The signal light on the right of a delivery robot's head needs a cover that glows blue over its whole area.

It closes an opening in the sloping top of a moulded pod with a 2.5 mm wall. The slope falls 75 mm over 50 mm outward, and 15 degrees toward the front. In that plane the opening is 92 mm long and 28 mm wide, with 4 mm corners; take its middle as datum. Its sides are drafted along the robot's sideways axis, 1 degree at the short ends and 0.8 degrees on the long sides, and narrow outward. The pod's edges around the slope are rounded.

An LED bar, 70 x 10 x 2 mm, is taped to the cover's back and needs a flat place there. The cover is put in from inside before the pod is mounted, and must end flush with the slope. The room is indoors, and the surface is wiped daily. One per robot, 2,000 a year.

Light has to pass, and cleaners will wipe the face every day. Blue-tinted polycarbonate suits both, and at this volume it is moulded. It must be a light-diffusing grade. In a clear one, only light within 39 degrees of square gets out through the face, so over 3.5 mm of thickness it spreads just 3 mm past the LED bar, and about 76 x 16 mm of the 92 x 28 mm face would glow. How evenly the 10 mm wide LED bar lights the whole face is to be tested.

The cover takes its outer face from the pod's slope and fills the opening with 0.2 mm of gap all round. This front part is 2.5 mm thick, as the wall is. A flange 1 mm thick runs across its whole back, which makes 3.5 mm in all, and reaches 2 mm past the opening behind the wall. It stops the cover from passing through, and carries the adhesive.

The sides follow the opening's draft of 0.8 to 1 degree along the robot's sideways axis. The cover therefore slides in from inside, and leaves its mould, along that one direction although the face is steeply tilted.

Front and flange together leave a back parallel to the slope, so the 70 mm LED bar lies flat on it. The gate is a small pad on the back, so it leaves no mark on the outer face.

The part in CadQuery (millimetres):

```python
"""Right pod light, drawn as the left one and mirrored at the end.
X points forward, Y left and Z up, from the floor between the robot's drive wheels; the middle of the opening lies at (-16, -217.5, 986.75)."""

import math
import cadquery as cq

THIN_WALL = 2.5  # smaller mouldings
DRAFT = 1
POD_X = -16
POD_BASE = (190, 88, 924, 1028)  # y, radius, height of the round's centre, height of the top edge at POD_X
POD_FACE = (240, 55, 914, 953)
POD_SLOPE = 15  # the top edge falls toward the front
POD_LIGHT = (92, 28)
LIGHT_GATE = (24.5, 203, 985)
POD_DRAW = (1.2, 1.85)  # how far its flanks and its top draw in for each mm of wall


def tan(angle):
    return math.tan(math.radians(angle))


def peg(d, length, at, way, draft=DRAFT):
    """A drafted boss or core pin: d at its tip, growing along way."""
    cone = cq.Solid.makeCone(d / 2, d / 2 + length * tan(draft), length, cq.Vector(*at), cq.Vector(*way))
    return cq.Workplane(obj=cone)


def pod_outline(y, radius, centre, top):
    fall = radius * tan(POD_SLOPE)
    return (
        cq.Workplane("XZ", origin=(0, y, 0))
        .moveTo(POD_X - radius, centre)
        .threePointArc((POD_X, centre - radius), (POD_X + radius, centre))
        .lineTo(POD_X + radius, top - fall)
        .lineTo(POD_X - radius, top + fall)
        .close()
        .val()
    )


def pod_body(inset=0):
    """The left pod's outer form."""
    rows = [POD_BASE, POD_FACE]
    grown = [(y, r - POD_DRAW[0] * inset, centre, top - POD_DRAW[1] * inset) for y, r, centre, top in rows]
    body = cq.Workplane(obj=cq.Solid.makeLoft([pod_outline(*row) for row in grown], True))
    if inset > 0:
        front = cq.Workplane().box(300, 20, 300, centered=(True, False, True))
        body = body.cut(front.translate((POD_X, POD_FACE[0] - inset, 950)))
    return (
        body.edges()
        .filter(
            lambda e: e.Center().y > POD_BASE[0] + 1
            and (e.Center().y > POD_FACE[0] - 4 or e.Center().z > POD_BASE[2] + 5)
        )
        .fillet(5 - inset)
    )


def pod_facet(y=0):
    """The plane of the pod's sloping top, at the middle of its light, moved by y."""
    low, high = cq.Vector(POD_X, POD_FACE[0], POD_FACE[3]), cq.Vector(POD_X, POD_BASE[0], POD_BASE[3])
    along = cq.Vector(1, 0, -tan(POD_SLOPE))
    middle = low + (high - low) * 0.45
    return cq.Plane(middle + cq.Vector(0, y, 0), along, along.cross(low - high))


def pod_light_zone(grow=0):
    """A drafted prism across the pod, through the outline of its light."""
    outlines = []
    for y in (-8, 8):
        out = grow - y * tan(DRAFT)
        outline = cq.Workplane(pod_facet(y)).rect(POD_LIGHT[0] - 8, POD_LIGHT[1] - 8).offset2D(4 + out)
        outlines.append(outline.val())
    return cq.Workplane(obj=cq.Solid.makeLoft(outlines, True))


def make_left_pod_light():
    """A lens that fills an opening of the pod, with a flange that is bonded behind the wall."""
    inner = pod_body(THIN_WALL)
    lens = pod_body().intersect(pod_light_zone(-0.2)).cut(inner)
    flange = inner.intersect(pod_light_zone(2)).cut(pod_body(THIN_WALL + 1))
    gate_pad = peg(3, 12, LIGHT_GATE, (0, 1, 0)).intersect(pod_body(THIN_WALL + 0.5))
    return lens.union(flange).union(gate_pad)


result = make_left_pod_light().mirror("XZ")
```
